Please design the door over the cable bay of a pole-mounted switch. It closes the front from the foot, z 0, to the fixed cover's edge at z 134, 212 mm wide, and must keep out water that runs down that cover. The cover's front wall is 2.2 mm thick. This cover, the hood, also has side walls, which begin at y 7.2 and end at z 21. Below them the tray's skirt begins at y 28.3.

It hangs in tracks in two cheeks, x 95.8 to 98, with free room outside them to x 101.3. The tracks, 6.4 mm wide at y 9 behind the front, have a 3.9 mm high entry at z 146 and a round end at z 138. The door slides down 8 mm and swings up 90°. There, rests at z 133, y 33 to 47, meet it from below. A sprung catch in each cheek holds it from above: its nose, y 32.5 to 36.5, stands out to x 100, and the nose's underside slopes from z 142.2 at the cheek to z 145.3 at the tip.

The bay's end wall, z 12 to 14.2, stops at y 35.8. Twenty cable holes of 8 mm are centred on that edge, ten each side at 9.35 pitch from the middle. An M6 screw at y 25, head below, clamps the door up against a 13 mm boss at z 14.2.

Load: 25 N upward at the open door's edge. Sun and frost. 20,000 yearly.

It stands in the sun, so I choose ASA, moulded in two halves without slides: the tongue, the arms' upper ends and the pins rise past the plate's edge, where both halves reach them.

A tongue rises 1.8 mm behind the cover's edge against running water. At the foot, a comb with twenty scallops of 4.25 mm radius closes the front half of the cable holes. An open slot, 6.6 mm wide, lets the lug swing off the lock screw without removing it.

The pins are 6 mm round with flats 3.5 mm apart. They enter the tracks upright and can't leave once turned. Each arm runs 30 mm past its pin, and this tail lands on the rest. A notch in the arm takes the cover's edge, on which the open door levers. I take 30 N for margin: 15 N x 138 mm over a notch section of 16 x 1.9 mm gives 26 MPa, against about 45 for ASA. The notch's corners are sharp, so this needs a test.

Ribs 1.3 mm thick stiffen the 2.2 mm plate, and a lip gives the finger a hold.

CAD program (FreeCAD, mm):

```python
"""Door."""

from math import radians, tan
import FreeCAD as App
import Part
from FreeCAD import Vector

HEIGHT = 304
WIDTH = 212
WALL, EDGE_R, GAP = 2.2, 7, 0.3
DRAFT = 0.5
HOOD_TAPER = 0.2  # the sides close in toward the top
KNEE = 49.2  # where the sides turn into the bevels
SIDE_SLOPE, SKIRT_SLOPE, RIM_SLOPE = 2.5, 11.5, 1
SEAM, RIM = 134, 21.2
FOOT_Y = 28  # where the door's foot meets the tray's skirt
END_Y = 35.8
KNOCK_D, KNOCK_PITCH, KNOCKS = 8, 9.35, 10
KNOCK_X = [s * KNOCK_PITCH * (i + 1) for s in (-1, 1) for i in range(KNOCKS)]
CHEEK_X = 95.8
PIVOT_Y, PIVOT_Z, PIN_D, PIN_FLAT = 9, SEAM + 12, 6, 3.5
DROP = 8
ARM_X, ARM_ROOT, TONGUE_TOP, TONGUE_HALF = 99.7, 119, SEAM + 1.8, CHEEK_X - 2.5
ARM_BACK, TAIL_LONG, TAIL_FRONT, TAIL_BACK = 29, 30, 4.5, 5  # sized for 30 N on the open door's edge
RIBS_X, RIBS_Z, RIB_MID, RIB_END = (-71, -25, 25, 71), (56.5, 96.5), 68.5, 127
LIP_WIDE, LIPS_DEEP, DOOR_INSIDE = 39, 13, WIDTH / 2 - WALL - 0.5
LOCK_Y = 25
LOCK_D = 6
LOCK_BOSS = 13
LOCK_TOP = 26
COMB_Z = (11.8, 14.2)
HEAD_D = 14


def slope(degrees):
    return tan(radians(degrees))


def rib(x, z, wide, long, tip, root, turn=0):
    """A drafted rib along y, wide by long at its tip."""
    grown = 2 * (tip - root) * slope(DRAFT)
    tip_x, tip_z = wide / 2, long / 2
    root_x, root_z = (wide + grown) / 2, (long + grown) / 2
    solid = Part.makeWedge(-root_x, root, -root_z, -tip_z, -tip_x, root_x, tip, root_z, tip_z, tip_x)
    solid.Placement = App.Placement(Vector(x, 0, z), App.Rotation(Vector(0, -1, 0), turn))
    return solid


def both(half):
    return half + [(-x, y) for x, y in reversed(half)]


def outline(corners, z):
    """A closed wire through corners in x and y, at height z."""
    points = [Vector(x, y, z) for x, y in corners]
    return Part.makePolygon(points + points[:1])


def across(corners, half):
    """A profile with corners in y and z, extruded by half to either side."""
    points = [Vector(-half, y, z) for y, z in corners]
    return Part.Face(Part.makePolygon(points + points[:1])).extrude(Vector(2 * half, 0, 0))


def side_x(y, inset=0):
    return WIDTH / 2 + (EDGE_R - y) * slope(SIDE_SLOPE) - inset


def section(z):
    """Corners of the case's cross-section at height z, from the front to the knee."""
    inset = (z - RIM) * slope(HOOD_TAPER)
    return both([(side_x(0, inset), 0), (side_x(KNEE, inset), KNEE)])


def case():
    """The front of the closed case."""
    bottom, top = -30, HEIGHT + 10
    solid = Part.makeLoft([outline(section(z), z) for z in (bottom, top)], True, True)
    edges = [e for e in solid.Edges if e.CenterOfMass.y < 1 and abs(e.CenterOfMass.x) > 1]
    return solid.makeFillet(EDGE_R, edges)


def below_rim(gap=0):
    """All that lies below and before the hood's edge, down to the skirt."""
    rim = lambda y: RIM - gap - (y - EDGE_R) * slope(RIM_SLOPE)
    y = EDGE_R + GAP / 2 - gap
    solid = across(
        [(-1, 0), (EDGE_R, 0), (FOOT_Y, (FOOT_Y - EDGE_R) * slope(SKIRT_SLOPE)), (FOOT_Y, rim(FOOT_Y)),
         (y, rim(y)), (y, SEAM - gap), (-1, SEAM - gap)],
        WIDTH,
    )
    corner = Vector(0, y, rim(y))
    edge = min(solid.Edges, key=lambda e: e.CenterOfMass.distanceToPoint(corner))
    return solid.makeFillet(4 + gap, [edge])


def door_room():
    corners = both([(DOOR_INSIDE, WALL), (DOOR_INSIDE + 0.3, FOOT_Y + 1)])
    solid = Part.Face(outline(corners, -HEIGHT)).extrude(Vector(0, 0, 2 * HEIGHT))
    edges = [e for e in solid.Edges if abs(e.CenterOfMass.z) < 1 and e.CenterOfMass.y < WALL + 1]
    return solid.makeFillet(EDGE_R - WALL - 0.3, edges)


def arm_blank(s):
    top = PIVOT_Z + TAIL_LONG + 1
    return rib(s * ARM_X, (ARM_ROOT + top) / 2, WALL - 0.3, top - ARM_ROOT, ARM_BACK, 1)


inner = DOOR_INSIDE

# the open door stops with the notch's floor under the hood's edge, and the tail between a rest of the cheek and the catch
notch_floor, tail_y, tail_z = PIVOT_Y + PIVOT_Z - DROP - SEAM, PIVOT_Y + TAIL_BACK, PIVOT_Z + TAIL_LONG
arms = across(
    [(1, ARM_ROOT), (LIPS_DEEP, ARM_ROOT), (ARM_BACK, ARM_ROOT + 12), (ARM_BACK, PIVOT_Z),
     (tail_y, tail_z - 8), (tail_y, tail_z - 0.1), (PIVOT_Y - TAIL_FRONT, tail_z),
     (PIVOT_Y - TAIL_FRONT, PIVOT_Z - 4.5), (notch_floor, PIVOT_Z - 4.7),
     (notch_floor, TONGUE_TOP + 0.2), (1, TONGUE_TOP - 0.2)],
    WIDTH,
)
arm_edges = [e for e in arms.Edges if abs(e.CenterOfMass.x) < 1 and e.CenterOfMass.z > PIVOT_Z - 4.6]
arms = arms.makeFillet(2, arm_edges).common(arm_blank(-1).fuse(arm_blank(1)))
# a ramp that clears the hood's inside corner
ramp = across(
    [(0, SEAM - GAP), (WALL + 1.2, SEAM - GAP), (WALL + 2.4, TONGUE_TOP + 1), (0, TONGUE_TOP + 1)],
    WIDTH,
)
pin = Part.makeCylinder(PIN_D / 2, ARM_X - CHEEK_X, Vector(CHEEK_X, PIVOT_Y, PIVOT_Z), Vector(1, 0, 0)).common(
    Part.makeBox(ARM_X - CHEEK_X, 2 * PIN_D, PIN_FLAT, Vector(CHEEK_X, PIVOT_Y - PIN_D, PIVOT_Z - PIN_FLAT / 2))
)
arms = arms.cut(ramp).fuse(pin).fuse(pin.mirror(Vector(0, 0, 0), Vector(1, 0, 0)))

tip = END_Y - GAP
comb_outline = Part.Face(outline(
    both([(inner - 3, 1), (inner + 0.8, 4.5), (inner + 0.8, FOOT_Y), (inner - 0.9, FOOT_Y), (inner - 1.2, tip)]), 0
)).extrude(Vector(0, 0, RIM))
for x in KNOCK_X:
    comb_outline = comb_outline.cut(Part.makeCylinder(KNOCK_D / 2 + 0.25, RIM, Vector(x, END_Y, 0)))
slot_r = LOCK_D / 2 + 0.3
slot_end = Part.Arc(Vector(slot_r, LOCK_Y, 0), Vector(0, LOCK_Y - slot_r, 0), Vector(-slot_r, LOCK_Y, 0))
slot_sides = Part.makePolygon([
    Vector(-slot_r, LOCK_Y, 0), Vector(-slot_r, END_Y, 0), Vector(slot_r, END_Y, 0), Vector(slot_r, LOCK_Y, 0)
])
slot = Part.Face(Part.Wire([slot_end.toShape()] + slot_sides.Edges)).extrude(Vector(0, 0, RIM))
comb_outline = comb_outline.cut(slot)
# the seat that the thumb screw clamps
seat = Part.makeBox(HEAD_D, LOCK_Y + 3, COMB_Z[1] - COMB_Z[0], Vector(-HEAD_D / 2, 1, COMB_Z[0]))
comb = rib(0, sum(COMB_Z) / 2, WIDTH, 1.8, tip, 1).fuse(seat).common(comb_outline)

saddle = rib(0, 19, 24, 1.4, 12, 1)
for z in (19, 24.3):
    saddle = saddle.fuse(rib(0, z, LOCK_BOSS + 2, 1.4, LOCK_Y - 1, 1))
for s in (-1, 1):
    saddle = saddle.fuse(rib(s * (LOCK_BOSS / 2 + 1.2), 19, 1.4, 12, LOCK_Y - 1, 1))
saddle = saddle.cut(Part.makeCylinder(LOCK_BOSS / 2 + GAP, 2 * LOCK_TOP, Vector(0, LOCK_Y, -LOCK_TOP)))

door = case().common(below_rim(GAP)).cut(door_room()).fuse(arms).fuse(comb).fuse(saddle)

# lips behind the hood's side walls, and the ramped tongue behind its front
for s in (-1, 1):
    door = (
        door.fuse(rib(s * (ARM_X + 1.5), 62.5, 1.3, 69, LIPS_DEEP, 1.5))
        .fuse(rib(s * (ARM_X + 0.75), 99, 1.3, 5, LIPS_DEEP, 1.5, s * 18))
        .fuse(rib(s * ARM_X, 111.5, 1.3, 21, LIPS_DEEP, 1.5))
        .fuse(rib(s * (ARM_X + 1.5), 21, 1.3, 15, LIPS_DEEP, 1.5))
    )
    for i in range(3):  # gussets at the arm's root
        door = door.fuse(rib(s * (ARM_X + 2), ARM_ROOT + 2 + 4.5 * i, 3.4, 1.2, 6.5, 2))
tongue = across(
    [(WALL, SEAM - 1.7), (2 * WALL, SEAM - 1.5), (2 * WALL, TONGUE_TOP), (WALL + 1.3, TONGUE_TOP),
     (WALL + GAP, SEAM + GAP), (WALL + GAP, SEAM - GAP), (WALL, SEAM - GAP)],
    TONGUE_HALF,
)


def bar(x, z, wide, long):
    """A low rib on the door's inside, centred on x and z."""
    return Part.makeBox(wide, 2, long, Vector(x - wide / 2, WALL, z - long / 2))


def boss(x, z, radius):
    return Part.makeCylinder(radius, 2, Vector(x, WALL, z), Vector(0, 1, 0))


rib_reach = ARM_X + 1.25
crossings = [(x, z) for x in RIBS_X for z in RIBS_Z]
bars = [bar(x, (COMB_Z[1] - 1 + RIB_END) / 2, 1.3, RIB_END - COMB_Z[1] + 1) for x in RIBS_X]
bars += [bar(s * (RIBS_X[2] + rib_reach) / 2, RIBS_Z[0], rib_reach - RIBS_X[2], 1.3) for s in (-1, 1)]
bars.append(bar(0, RIBS_Z[1], 2 * rib_reach, 1.3))
bars.append(bar(0, RIB_MID, 2 * RIBS_X[2], 1.3))
bars += [boss(x, z, 2.8) for x, z in crossings]
ribs = bars[0].multiFuse(bars[1:]).removeSplitter()
for x, z in crossings:
    ribs = ribs.cut(boss(x, z, 1.5))

finger_lip = across([(0, 0.6), (-1.2, 1), (-1.2, 2.2), (0, 3.4)], LIP_WIDE / 2)

result = door.fuse(tongue).fuse(ribs).fuse(finger_lip).removeSplitter()
Part.show(result)
```
